A walking robot's pelvis is a box with two such walls, front and back. Each wall ties the two hip housings to each other and to the top plate. Sixty are needed a year.

Datum: the pelvis' centre, y across, z up, on the wall's inner face; mm.
- Each hip housing has M5 threads at y = ±44.3, ±48.9, ±53.6 with z = −32.8, −22.8, −12.9, and reamed 6 mm holes at (±40.1, −41.9) and (±57.8, −3.8).
- The top plate's edge, z = 35 to 45, has M5 threads at y = −34, 0, 34, z = 40.
- Smaller fittings are fixed to the wall by M4 screws at (±17, 12), (0, −26) and (±10, −49), some from inside, some from outside.
- A landing puts 550 N upward and 63 N m in the wall's plane on one hip's group of holes.
- The back wall goes on last, after the housings, and comes off for service. Indoor use; weight matters.

The load lies in the wall's plane, so a flat plate with ribs is enough. I mill it from 6 mm 7075. Three pockets, 4 mm deep from the outside, leave a 2 mm skin that keeps the plate stiff in shear. The ribs between them stay at full thickness, and the M4 threads lie there, so each has 6 mm of metal.

Screws alone would let a hip creep under repeated landings, so dowels carry it. The pair at each housing is 42 mm apart: 63/0.042 gives 1.5 kN, and half of 550 N comes on top, at most 1.8 kN. Over 6 × 6 mm of plate that is 49 MPa. The dowels are pressed into the housings, so the plate's holes are reamed 0.02 mm over size and it can come off again.

The M5 heads at the housings sit in 3 mm deep counterbores. The outline follows the holes, wide at the hips and narrow below.

The model, in FreeCAD:

```python
"""Pelvis plate."""

import math
import FreeCAD as App
import Part
from FreeCAD import Vector

DOWEL_PLAY = 0.02  # a pair of dowels is pressed into one piece; the other piece is cut with a stock oversize reamer
CLEAR = {2: 2.4, 2.5: 2.9, 3: 3.4, 4: 4.5, 5: 5.5, 6: 6.6}
HEAD = {2: 3.8, 2.5: 4.5, 3: 5.5, 4: 7, 5: 8.5, 6: 10}
HIP_SLOPE, HIP_REACH = 25, 181  # the pitch axes slope down and outward from the pelvis' origin, and cross the roll axes
HIP_PAD = 61  # roll axis to the pitch drive's output
PELVIS_T = 6
PELVIS_TOP = 45
PELVIS_TOP_T = 10
SEAT_SCREWS, SEAT_DOWELS, SPLICE_DOWEL = [(y, 66) for y in (-11, 0, 11)], [(-21, 66), (21, 66)], 6  # the dowels carry the leg
TOP_SCREWS = [(y, PELVIS_TOP - PELVIS_TOP_T / 2) for y in (-34, 0, 34)]
BUMPER_SCREWS = [(-17, 12), (17, 12), (0, -26)]
LUG_SCREWS = [(-10, -49), (10, -49)]


def outline(corners, z):
    """A closed face at height z through corners (u, v, radius)."""
    points = [Vector(u, v, z) for u, v, radius in corners]
    arcs = []
    for i, (u, v, radius) in enumerate(corners):
        p = points[i]
        a = (points[i - 1] - p).normalize()
        b = (points[(i + 1) % len(points)] - p).normalize()
        half = a.getAngle(b) / 2
        reach = radius / math.tan(half)
        middle = p + (a + b).normalize() * (radius / math.sin(half) - radius)
        arcs.append((p + a * reach, middle, p + b * reach))
    edges = []
    for i, arc in enumerate(arcs):
        edges.append(Part.Arc(*arc).toShape())
        edges.append(Part.LineSegment(arc[2], arcs[(i + 1) % len(arcs)][0]).toShape())
    return Part.Face(Part.Wire(edges))


def both_sides(half):
    """An outline that is symmetric about u = 0, from the corners of its right half."""
    return half + [(-c[0], *c[1:]) for c in half[::-1] if c[0]]


def slab(corners, z, thickness):
    return outline(corners, z).extrude(Vector(0, 0, thickness))


def holes(part, points, top, d, depth, lead=0):
    for x, y in points:
        part = part.cut(Part.makeCylinder(d / 2, depth, Vector(x, y, top - depth)))
        if lead:
            part = part.cut(Part.makeCone(d / 2, d / 2 + lead, lead, Vector(x, y, top - lead)))
    return part


def screw_holes(part, points, seat, m, grip, above=0):
    """Clearance holes under the heads' seats, and counterbores above them."""
    part = holes(part, points, seat, CLEAR[m], grip)
    if above:
        part = holes(part, points, seat + above, HEAD[m] + 1, above)
    return part


def dowel_holes(part, points, top, d, depth):
    """Reamed H7."""
    return holes(part, points, top, d, depth, 0.3)


def hip_axis(s):
    return Vector(0, s * math.cos(math.radians(HIP_SLOPE)), -math.sin(math.radians(HIP_SLOPE)))


def pelvis_screws(row=SEAT_SCREWS):
    points = []
    for s in (1, -1):
        axis = hip_axis(s)
        across = Vector(1, 0, 0).cross(axis)
        for y, z in row:
            p = axis * (HIP_REACH - HIP_PAD - z) + across * y
            points.append((p.y, p.z))
    return points


def make_pelvis_plate():
    """Front and back wall, ribbed on the outside. Drawn lying flat: the pelvis' y runs along x and its z along y; the inner face is on z = 0."""
    plate = slab(both_sides([(58, PELVIS_TOP, 6), (72, 4, 8), (46, -49, 6), (18, -55, 6)]), 0, PELVIS_T)
    for pocket in ([(-22, 30, 4), (22, 30, 4), (0, -14, 4)], *([(s * 30, 30, 4), (s * 54, 30, 4), (s * 50, 6, 4), (s * 28, -42, 4), (s * 4, -42, 4), (s * 4, -20, 4)] for s in (1, -1))):
        plate = plate.cut(slab(pocket, PELVIS_T - 4, 4))
    plate = screw_holes(plate, pelvis_screws(), 3, 5, 3, 3)
    plate = dowel_holes(plate, pelvis_screws(SEAT_DOWELS), PELVIS_T, SPLICE_DOWEL + DOWEL_PLAY, PELVIS_T)
    plate = screw_holes(plate, TOP_SCREWS, PELVIS_T, 5, PELVIS_T)
    plate = holes(plate, BUMPER_SCREWS + LUG_SCREWS, PELVIS_T, 4, PELVIS_T)
    return plate


result = make_pelvis_plate()
Part.show(result)
```
